This part cools the power semiconductors of a 22 kW motor drive. It sits in a closed air duct behind the drive's frame.

- Datum: the frame's rear face, at the centre of the power module; x across, z up.
- Module: base 122 x 62 mm, lying in the datum plane through a window, on 0.1 mm of thermal paste. Its M5 screws stand at 110 x 50 mm and enter 8.3 mm.
- Frame: M5 screws at x = ±70, z = -50 and +80, entering 7.3 mm. Two pegs at (-55, -50) and (55, 80) are 3 mm long and up to 3.9 mm thick, with a 0.5 mm root fillet.
- Room: x = ±84, z = -61 to +96, and 75.5 mm back to the duct's rear plate.
- Heat: 480 W. About 80 m³/h of air enters from below at 40 °C; the base may rise about 35 K above it.
- Quantity: 20,000 a year.

480 W in a duct 75.5 mm deep calls for much fin area in little width. I skive the fins from a 6063 bar, which conducts well. Cast fins 62 mm high with 1.1° of draft a side would grow 2.4 mm thicker toward the root, and far fewer would fit.

There are 42 fins, 1 mm thick at 4 mm pitch: 42 x 2 x 62 x 150 mm = 0.78 m². At about 25 W/m²K that gives 25 K. The air warms by 19 K, and half of that brings the base to about 34 K, still to be tested. The fins end 1.5 mm from the rear plate, so little air bypasses them.

The base is 12 mm thick because the M5 holes are drilled 10.8 mm deep for 9 mm of thread, and must not break into the fins. The model draws them flat, but a 140° drill point adds 0.8 mm and ends 0.4 mm inside the base; with a full bore of 11.6 mm it would break through by 0.4 mm. The thread takes the screws' 8.3 mm, and the 1.8 mm of bore below it takes a tap with a lead of two pitches, 1.6 mm. A seat 63 mm high is sunk 0.1 mm for the paste. The 4.2 mm peg holes open to 5.2 mm, which clears the pegs' fillets.

The model, in CadQuery:

```python
"""Heat sink. Skived fins on a base that lies against the frame's rear face. The brief's datum is at (0, -79.5, 144) here; y runs to the rear"""

import math
import cadquery as cq

SIDES = (-1, 1)
PITCH = {3: 0.5, 4: 0.7, 5: 0.8}            # ISO metric coarse
DECK_Y = (-79.5, -83)
SINK_Z, SINK_BASE, SINK_THREAD, SINK_RUNOUT = (84, 234), 12, 9, 2.25      # the full bore ends at 10.8, and leaves room for the drill's point
FIN_COUNT, FIN_PITCH, FIN_HIGH, FIN_THICK = 42, 4, 62, 1      # 0.78 m2: 480 W raise the base about 34 K in 80 m3/h of air
SINK_WIDE = (FIN_COUNT - 1) * FIN_PITCH + FIN_THICK
SEAT_WIDE, PASTE = 63, 0.1
SINK_SCREW_AT = [(s * 70, z) for s in SIDES for z in (SINK_Z[0] + 10, SINK_Z[1] - 10)]
SINK_PEG_AT = [(s * 55, z) for s, (_, z) in zip(SIDES, SINK_SCREW_AT)]        # the frame's two pegs locate it
SINK_PEG_HOLE = (4.2, 5)
SINK_SPOT = 5.2
DRILL_POINT = 140
MODULE_Z = 144
MODULE_HOLES = (110, 50)
MODULE_SCREW_AT = [(s * MODULE_HOLES[0] / 2, MODULE_Z + t * MODULE_HOLES[1] / 2) for s in SIDES for t in SIDES]


def front_plane(y, z=0):
    """For a sketch in x and z; it extrudes toward the front."""
    return cq.Workplane("XZ", origin=(0, y, z))


def tapped_holes(places, mouth, depth, d, runout=3):
    """Blind threads, each with its tap drill so many pitches deeper."""
    threads = front_plane(mouth).pushPoints(places).circle(d / 2).extrude(-depth)
    drills = front_plane(mouth).pushPoints(places).circle((d - PITCH[d]) / 2).extrude(-(depth + runout * PITCH[d]))
    return threads.union(drills)


def sink_peg_hole():
    r, deep, spot = SINK_PEG_HOLE[0] / 2, SINK_PEG_HOLE[1], SINK_SPOT / 2
    point = r / math.tan(math.radians(DRILL_POINT / 2))
    return (
        cq.Workplane("XY")
        .polyline([(0, 0), (spot, 0), (r, spot - r), (r, deep - point), (0, deep)])
        .close()
        .revolve(360, (0, 0, 0), (0, 1, 0))
    )


hole = sink_peg_hole()
sink_high, sink_middle = SINK_Z[1] - SINK_Z[0], sum(SINK_Z) / 2

sink = front_plane(DECK_Y[0], sink_middle).rect(SINK_WIDE, sink_high).extrude(-SINK_BASE)
fins = (
    front_plane(DECK_Y[0] + SINK_BASE, sink_middle)
    .rarray(FIN_PITCH, 1, FIN_COUNT, 1)
    .rect(FIN_THICK, sink_high)
    .extrude(-FIN_HIGH)
)
sink = sink.union(fins)

# The seat for a module in the 17 mm package, sunk by the paste's thickness
sink = sink.cut(front_plane(DECK_Y[0], MODULE_Z).rect(SINK_WIDE, SEAT_WIDE).extrude(-PASTE))

sink = sink.cut(tapped_holes(SINK_SCREW_AT + MODULE_SCREW_AT, DECK_Y[0], SINK_THREAD, 5, SINK_RUNOUT))
for x, z in SINK_PEG_AT:
    sink = sink.cut(hole.translate((x, DECK_Y[0], z)))

result = sink
```
